- Drive wheel of a small drawing robot, fixed straight to a stepper motor. Distances run outward along the axle from the tyre's middle plane.
- Shaft: 5 mm with a flat that leaves 4.5 mm, flat 15 mm long. Its end is at +4 mm, tapped M3, 9 mm deep. The motor's face is at −20 mm.
- Motor screw heads reach −15.6 mm, on a 31 mm square round the shaft.
- Retaining screw: M3 × 10, head 6.3 mm.
- Tyre: 9 mm wide, stretched over a 79.6 mm seat. Its inner groove takes a ridge 3.6 mm wide and 2.5 mm high.
- Torque 0.078 N m at most; 39 N upward at the tyre when someone leans on the robot.
- It must run true, because wobble shows in the drawing.
- 40,000 a year.

Running true matters more here than strength. The hub is 21 mm long and surrounds 17.5 mm of the shaft. Three small ribs in its drafted bore centre the shaft at 5.04 mm, and a 6 mm D seat at the outer end takes the torque. The shaft's end stops the wheel, and the M3 screw clamps 3.5 mm of hub against it. One rib stands opposite the shaft's flat and the other two 60° to each side of the flat's middle, so that all of them bear along their length. A rib that faced the flat would miss it by 0.5 mm and touch only on the innermost 2 mm.

Glass-filled nylon, injection moulded, keeps the spokes stiff and the D seat firm. Thick sections would shrink unevenly and pull the rim out of round. So the six spokes are hollow, with 1.1 mm walls on a 1.6 mm web, the rim is 1.5 mm thick and the hub is cored under each spoke. A solid ridge would make the rim 4 mm thick in the middle, which can pull it out of round. So the ridge is cored from both sides down to the tyre's seat, leaving a 1.5 mm web in the middle and 36 cross ribs, 1 mm thick, that still fill the tyre's groove.

On the inner side the spokes deepen toward the hub's end, 13.5 mm inboard. This braces the rim while staying clear of the motor's screw heads. The rim carries the tyre's ridge and falls away by 1° on both sides of it.

The part in FreeCAD (millimetres):

```python
"""Wheel."""

import math
import FreeCAD as App
import Part
from FreeCAD import Vector

DRAFT = 1
TYRE_W = 9
TRACK = 135
RIM_R, RIM_T = 39.8, 1.5
RIDGE_W = 3.6
RIDGE_H = 2.5
RIDGE_WEB, RIDGE_RIBS, RIDGE_RIB = 1.5, 36, 1  # what the ridge's coring leaves
SPOKES, SPOKE_ROOT_W, SPOKE_TIP_W, SPOKE_WALL, SPOKE_WEB = 6, 6.1, 4.6, 1.1, 1.6
WINDOW_HUB_R, WINDOW_RIM_R = 2, 4.8
HEX_R, HEX_TOP, HEX_TAPER, HEX_EDGE_R, SPOKE_EDGE_R = 9, 7.5, 10, 1.2, 0.3
HUB_END, HUB_END_R, GUSSET_R = -13.5, 10.5, 21.5
HUB_R, HUB_CORE_R, HUB_SLOT_W, D_SEAT_L, HUB_CHAMFER = 4.3, 7.4, 3.2, 6, 0.6  # coring and bore of the hub
CLEAR_D = 3.2
MOTOR_X = 47.5
SHAFT_D = 5
SHAFT_L = 24
SHAFT_FLAT = 4.5
SHAFT_END = MOTOR_X + SHAFT_L - TRACK / 2  # in the wheel's z

ORIGIN, UP = Vector(0, 0, 0), Vector(0, 0, 1)


def tan(degrees):
    return math.tan(math.radians(degrees))


def polar(r, degrees):
    return r * math.cos(math.radians(degrees)), r * math.sin(math.radians(degrees))


def turned(outline):
    """A solid of revolution about z through (radius, z) points."""
    points = [Vector(r, 0, z) for r, z in outline]
    return Part.Face(Part.makePolygon(points + points[:1])).revolve(ORIGIN, UP, 360)


def joined(arcs):
    """A closed wire through (x, y, radius, start, end) arcs, with straight lines across the gaps."""
    arcs = [Part.makeCircle(r, Vector(x, y, 0), UP, start, end) for x, y, r, start, end in arcs]
    edges = []
    for arc, following in zip(arcs, arcs[1:] + arcs[:1]):
        edges.append(arc)
        a, b = arc.Vertexes[-1].Point, following.Vertexes[0].Point
        if a.distanceToPoint(b) > 1e-6:
            edges.append(Part.makeLine(a, b))
    return Part.Wire(edges)


def loft(lower, z0, upper, z1):
    """A ruled solid between two flat wires, set at z0 and z1."""
    return Part.makeLoft([lower.translated(Vector(0, 0, z0)), upper.translated(Vector(0, 0, z1))], True, True)


def block(width, length, z0, z1, radius=0.0, draft=DRAFT):
    """A drafted block that is width x length at z0 and narrows toward z1."""
    wires = []
    for z in (z0, z1):
        less = abs(z - z0) * tan(draft)
        x, y = width / 2 - less, length / 2 - less
        if radius:
            r = radius - less
            x, y = x - r, y - r
            wires.append(joined([(x, y, r, 0, 90), (-x, y, r, 90, 180), (-x, -y, r, 180, 270), (x, -y, r, 270, 360)]))
        else:
            wires.append(Part.makePolygon([Vector(x, y, 0), Vector(-x, y, 0), Vector(-x, -y, 0), Vector(x, -y, 0), Vector(x, y, 0)]))
    return loft(wires[0], z0, wires[1], z1)


def post(diameter, z0, z1, draft=DRAFT):
    """A round boss or pin of that diameter at z0, which widens toward z1."""
    height = abs(z1 - z0)
    return Part.makeCone(diameter / 2, diameter / 2 + height * tan(draft), height, Vector(0, 0, z0), Vector(0, 0, z1 - z0))


def window(grow):
    """The opening between two spokes, about the x axis."""
    half, outer = 180 / SPOKES, RIM_R - RIM_T
    apex = SPOKE_ROOT_W / 2 / math.sin(math.radians(half))
    corner_x, corner_y = polar(outer, half - math.degrees(math.asin(SPOKE_TIP_W / 2 / outer)))
    slope = math.atan2(corner_y, corner_x - apex)
    hub_x = apex + WINDOW_HUB_R / math.sin(slope)
    # Direction of the centre of the rounding at the rim, which touches both the side and the outer arc
    reach = outer - WINDOW_RIM_R
    turn = math.degrees(slope - math.asin((apex * math.sin(slope) + WINDOW_RIM_R) / reach))
    rim_x, rim_y = polar(reach, turn)
    normal = 90 + math.degrees(slope)
    return joined([
        (0, 0, outer + grow, -turn, turn),
        (rim_x, rim_y, WINDOW_RIM_R + grow, turn, normal),
        (hub_x, 0, WINDOW_HUB_R + grow, normal, 360 - normal),
        (rim_x, -rim_y, WINDOW_RIM_R + grow, 360 - normal, 360 - turn),
    ])


def spoke_pocket(grow):
    """The hollow of the spoke that lies between the first two windows."""
    half, inner = 180 / SPOKES, HEX_R + 0.3 - grow
    arc = Part.makeCircle(RIM_R - RIM_T + grow, ORIGIN, UP, -9, 9)
    sides = Part.makePolygon([
        arc.Vertexes[-1].Point,
        Vector(inner, SPOKE_ROOT_W / 2, 0),
        Vector(inner, -SPOKE_ROOT_W / 2, 0),
        arc.Vertexes[0].Point,
    ])
    opening = Part.Face(window(SPOKE_WALL - grow))
    pocket = Part.Face(Part.Wire([arc] + sides.Edges))
    pocket = pocket.cut([opening.rotated(ORIGIN, UP, -half), opening.rotated(ORIGIN, UP, half)])
    pocket = max(pocket.Faces, key=lambda f: f.Area)
    return pocket.OuterWire.rotated(ORIGIN, UP, half)


def tyre_bed():
    """The rim's outside, with its ridge, from the inner face to the outer."""
    half = [(RIM_R + RIDGE_H, RIDGE_W / 2 - 0.2), (RIM_R, RIDGE_W / 2), (RIM_R - (TYRE_W - RIDGE_W) / 2 * tan(DRAFT), TYRE_W / 2)]
    return [(r, -z) for r, z in half[::-1]] + half


def ridge_pockets():
    """Core out the tyre's ridge from both sides, between its cross ribs."""
    top = RIM_R + RIDGE_H + 1
    pockets = []
    for way in (-1, 1):
        web, side = way * RIDGE_WEB / 2, way * RIDGE_W / 2
        ring = turned([(RIM_R + 0.1, web), (RIM_R, side), (top, side), (top, web)])
        rib = block(2 * RIDGE_H + 1, RIDGE_RIB, 0, way * TYRE_W / 2).translated(Vector(RIM_R + RIDGE_H / 2, 0, 0))
        ribs = [rib.rotated(ORIGIN, UP, i * 360 / RIDGE_RIBS) for i in range(RIDGE_RIBS)]
        pockets += ring.cut(ribs).Solids
    return Part.makeCompound(pockets)


def hub_slot():
    """Cores out the hub under a spoke"""
    slot = block(HUB_CORE_R - HUB_R, HUB_SLOT_W, HUB_END, HEX_TOP - 2.2, 0.8, 0.6)
    return slot.translated(Vector((HUB_R + HUB_CORE_R) / 2, 0, 0)).rotated(ORIGIN, UP, 180 / SPOKES)


def hexagon(z0, z1):
    """The tapered hexagon on the hub, as what three tapered bars share."""
    low = HEX_R * math.cos(math.radians(180 / SPOKES))
    high = low - (z1 - z0) * tan(HEX_TAPER)
    y = -2 * HEX_R
    points = [Vector(-low, y, z0), Vector(low, y, z0), Vector(high, y, z1), Vector(-high, y, z1), Vector(-low, y, z0)]
    bar = Part.Face(Part.makePolygon(points)).extrude(Vector(0, 4 * HEX_R, 0))
    return bar.common(bar.rotated(ORIGIN, UP, 60)).common(bar.rotated(ORIGIN, UP, 120)).removeSplitter()


face, lean = TYRE_W / 2, tan(DRAFT)
wheel = turned([(0, HUB_END), (HUB_END_R, HUB_END), (GUSSET_R, -face), *tyre_bed(), (0, face)])
wheel = wheel.fuse(hexagon(face, HEX_TOP)).removeSplitter()
wheel = wheel.makeFillet(HEX_EDGE_R, [e for e in wheel.Edges if e.CenterOfMass.z > face + 1])

sector = [hub_slot()]
for z, way in ((face, 1), (HUB_END, -1)):
    sector.append(loft(window(0), 0, window(abs(z) * lean), z))
    sector.append(loft(spoke_pocket(-0.1), way * SPOKE_WEB / 2, spoke_pocket(-0.1 + (abs(z) - SPOKE_WEB / 2) * tan(0.6)), z))
wheel = wheel.cut([s.rotated(ORIGIN, UP, i * 360 / SPOKES) for i in range(SPOKES) for s in sector])

# Round the front edges of the windows and pockets, but not the foot of the hexagon or the rim
front = max((f for f in wheel.Faces if f.BoundBox.ZMin > face - 0.01 and f.BoundBox.ZMax < face + 0.01), key=lambda f: f.Area)
spoke_edges = [e for e in front.Edges if HEX_R <= max(math.hypot(v.X, v.Y) for v in e.Vertexes) < RIM_R - 1]
wheel = wheel.makeFillet(SPOKE_EDGE_R, spoke_edges)
wheel = wheel.cut(ridge_pockets())

# For the motor's 5 mm shaft: a drafted bore with three ribs that centre it, clear of its flat, then a D seat
rib = Part.makeBox(1, 0.8, SHAFT_END - HUB_END, Vector(SHAFT_D / 2 + 0.02, -0.4, HUB_END))
bore = post(SHAFT_D + 0.3, SHAFT_END - D_SEAT_L, HUB_END, 0.6)
bore = bore.cut([rib.rotated(ORIGIN, UP, angle) for angle in (270, 30, 150)])
wheel = wheel.cut(bore)
seat = Part.makeCylinder(SHAFT_D / 2 + 0.02, D_SEAT_L, Vector(0, 0, SHAFT_END - D_SEAT_L))
flat = Part.makeBox(SHAFT_D, SHAFT_D, D_SEAT_L, Vector(-SHAFT_D / 2, SHAFT_FLAT - SHAFT_D / 2 + 0.02, SHAFT_END - D_SEAT_L))
wheel = wheel.cut(seat.cut(flat))
wheel = wheel.cut(post(SHAFT_D - 0.2, HUB_END + 0.7, HUB_END, 45))
wheel = wheel.cut(post(CLEAR_D, HEX_TOP - HUB_CHAMFER, SHAFT_END))
wheel = wheel.cut(post(CLEAR_D, HEX_TOP - HUB_CHAMFER, HEX_TOP, 45))

result = wheel
Part.show(result)
```
